Each suspension arm of a small robot swings on a fixed cross shaft, in ball bearings outside the chassis. Something must hold the first bearing at its distance from the chassis side plate.

- Shaft: 19.98 mm in diameter. It doesn't turn.
- From the plate's outer face to the face of the bearing's inner ring: 32 mm.
- The inner ring is 27 mm across. Everything beyond that diameter swings with the arm and must stay free.
- An M8 screw in the shaft's end clamps plate, this part and the inner rings together with about 6 kN.
- Wet and gritty surroundings.
- Sixty are needed a year, two in each robot.

Only axial pressure acts here, so a plain sleeve does the job. Its length is the one size that matters: 32 mm, faced after parting off so that both ends are square and the bearing isn't tilted.

The bore is 20.1 mm, which slides over the shaft with 0.12 mm of play. The outside is 26 mm, 1 mm less than the inner ring, so the sleeve can't rub on the bearing's seal.

Inside the 0.3 mm chamfers, each end bears on 170 mm². The 6 kN clamp then presses with 35 MPa, which 6061 aluminium carries easily; steel would only add weight. The sleeve is turned from bar and tumbled to take off the burrs.

The model, in CadQuery:

```python
"""Pivot spacer."""

import cadquery as cq

BEARINGS = {688: (8, 16, 5), 6900: (10, 22, 6), 6001: (12, 28, 8), 6004: (20, 42, 12)}  # ISO 15: bore, outside, width


def tube(bore, outside, length, edge=0.3):
    """A plain sleeve."""
    return (
        cq.Workplane("XY")
        .circle(outside / 2)
        .circle(bore / 2)
        .extrude(length)
        .faces("|Z")
        .edges()
        .chamfer(edge)
    )


PIVOT_D = BEARINGS[6004][0]
PIVOT_BEARINGS = (128, 148)
CHEEK_Y = 93
CHEEK_T = 3

result = tube(PIVOT_D + 0.1, 26, PIVOT_BEARINGS[0] - CHEEK_Y - CHEEK_T)
```
